Inside each brake of a robot arm a wave spring presses a bonded lining ring, Ø45 to Ø51.6, onto a slipping disc with up to 83 N, and something must lie between them that carries the lining and doesn't turn. It sits in a Ø52 bore with two Ø6.3 notches opposite each other at radius 27, round a Ø44 hub that turns, and has to follow the lining down by 0.2 mm as it wears. The lining drags on it with 0.7 N·m; of the 3.4 mm above the lining, spring and shims need at least 2.7; we use 3,000 a year in a dry housing.

Height is short here: 3.4 mm less 2.7 leaves 0.7 mm, so this is a flat ring of 0.61 mm spring steel strip. It is laser-cut and needs no bend. Strip of this kind is flat and hard enough for the spring's crests to bear on.

The ring runs from Ø45 to Ø51.6, the same as the lining, so the whole lining is backed and the hub has 0.5 mm of clearance.

Two round tabs of Ø6 stand in the notches with 0.15 mm of play all round. They stop the ring turning and still let it slide down as the lining wears. Each takes 0.7 / (2 × 0.027) = 13 N on a root of about 5.5 × 0.61 mm, or 4 MPa.

CAD program (OpenSCAD, mm):

```openscad
// Pressure washer. Lies between the friction spring and the upper lining; its tabs stand in notches of the housing.

$fn = 192;

deck_bore = 22.5;
disc_r = 25.8;
recess_depth = 5.4;
lining = 0.5;
disc_rim = 1;
disc_depth = recess_depth - lining;
disc_top = disc_rim - disc_depth;
pressure_sheet = 0.61;
tab_width = 6;
tab_r = 27;
tab_angles = [45, 225];

module washer() {
    translate([0, 0, disc_top + lining])
        linear_extrude(height = pressure_sheet)
            difference() {
                union() {
                    circle(r = disc_r);
                    for (angle = tab_angles)
                        rotate(angle)
                            translate([tab_r, 0])
                                circle(d = tab_width);
                }
                circle(r = deck_bore);
            }
}

washer();
```
